- Drives the hollow input shaft of a robot joint's reducer by toothed belt.
- Shaft: 45 mm, with two flats 0.8 mm deep at right angles, on its last 12 mm. Cables run inside it, so nothing may enter the bore.
- Datum: the shaft's free end. The belt, HTD 5M and 9 mm wide, runs between 1 and 10.5 mm from it.
- The motor's pulley has 24 teeth; the shaft must turn at two thirds of its speed. That pulley guides the belt on the side of the shaft's free end only.
- The reducer's screw heads begin 22 mm from the datum.
- 2.8 N m at peak, 3,600 rpm, both directions.
- 100 a year.

Two thirds of the speed means 36 teeth. Their outside diameter is 56.2 mm, so over a 45 mm shaft only 3.4 mm of metal is left under the grooves. That leaves no room for a keyway or a clamping hub.

Two M4 set screws bear on the shaft's flats instead. At peak the torque makes 2.8 / 0.0217 = 130 N there. The threads come out in groove bottoms, and a screw 4 mm long ends 0.2 mm below the groove's floor, clear of the belt.

The toothed face is 9.5 mm for the 9 mm belt. There is one flange, 2 mm thick, on the reducer's side, because the other pulley guides the opposite edge; the belt can be slipped on from the open side. Aluminium 6061-T6 is turned, and the grooves are then milled from that side. At this torque it needs no hardening.

The part in FreeCAD (millimetres):

```python
"""J4 pulley. z = 0 is the flange's outer face, 12.5 mm from the shaft's free end; z points to that end."""

import math
import FreeCAD as App
import Part
from FreeCAD import Vector

X, Y, Z = Vector(1, 0, 0), Vector(0, 1, 0), Vector(0, 0, 1)
BELT = dict(pitch=5, under_pitch=0.57, groove_r=1.6, groove_depth=2.2, tip_r=0.5, flange=2, face=9.5)  # HTD 5M: its teeth are 2.06 high, R1.49, with R0.43 at their roots


def polar(r, angle):
    return r * math.cos(math.radians(angle)), r * math.sin(math.radians(angle))


def pulley_radius(teeth):
    return teeth * BELT["pitch"] / (2 * math.pi) - BELT["under_pitch"]


PULLEY_H = BELT["flange"] + BELT["face"]


def pulley_blank(teeth, bore):
    r = pulley_radius(teeth)
    flange = Part.makeCylinder(r + 2, BELT["flange"])
    rim = Part.makeCylinder(r, BELT["face"], Z * BELT["flange"])
    hole = Part.makeCylinder(bore / 2, PULLEY_H + 2, Vector(0, 0, -1))
    chamfer = Part.makeCone(bore / 2 + 0.4, bore / 2, 0.4)
    return flange.fuse(rim).cut(hole).cut(chamfer).removeSplitter()


def pulley_cuts(teeth, bore):
    """A pulley on a hollow shaft has two set screws, on the shaft's flats."""
    r, m = pulley_radius(teeth), 4
    start = bore / 2 - 1
    return [Part.makeCylinder(m / 2, r + 1 - start, way * start + Z * (PULLEY_H / 2), way) for way in (X, -Y)]


def groove_centres(teeth):
    """Of the groove on +x: the centre of its round floor, and that of the rounded tip on its +y side."""
    r = pulley_radius(teeth)
    floor, tip, apart = r - BELT["groove_depth"] + BELT["groove_r"], r - BELT["tip_r"], BELT["groove_r"] + BELT["tip_r"]
    angle = math.degrees(math.acos((floor ** 2 + tip ** 2 - apart ** 2) / (2 * floor * tip)))
    return Vector(floor, 0, 0), Vector(*polar(tip, angle), 0)


def groove(teeth):
    floor, tip = groove_centres(teeth)
    flank, land = (floor - tip).normalize(), Vector(tip).normalize()
    middle = (flank + land).normalize()
    a, b, c, d = [tip + way * BELT["tip_r"] for way in (flank, middle, land)] + [tip + land * 2]
    e, f, g, h = [Vector(spot.x, -spot.y, 0) for spot in (a, b, c, d)]
    curves = [
        Part.Arc(e, floor - X * BELT["groove_r"], a),
        Part.Arc(a, b, c),
        Part.LineSegment(c, d),
        Part.LineSegment(d, h),
        Part.LineSegment(h, g),
        Part.Arc(g, f, e),
    ]
    return Part.Face(Part.Wire([curve.toShape() for curve in curves]))


teeth, bore = 36, 45

cutter = groove(teeth).translated(Z * BELT["flange"]).extrude(Z * BELT["face"])
grooves = [cutter.rotated(Vector(0, 0, 0), Z, k * 360 / teeth) for k in range(teeth)]

pulley = pulley_blank(teeth, bore).cut(grooves).removeSplitter()
result = pulley.cut(pulley_cuts(teeth, bore))
Part.show(result)
```
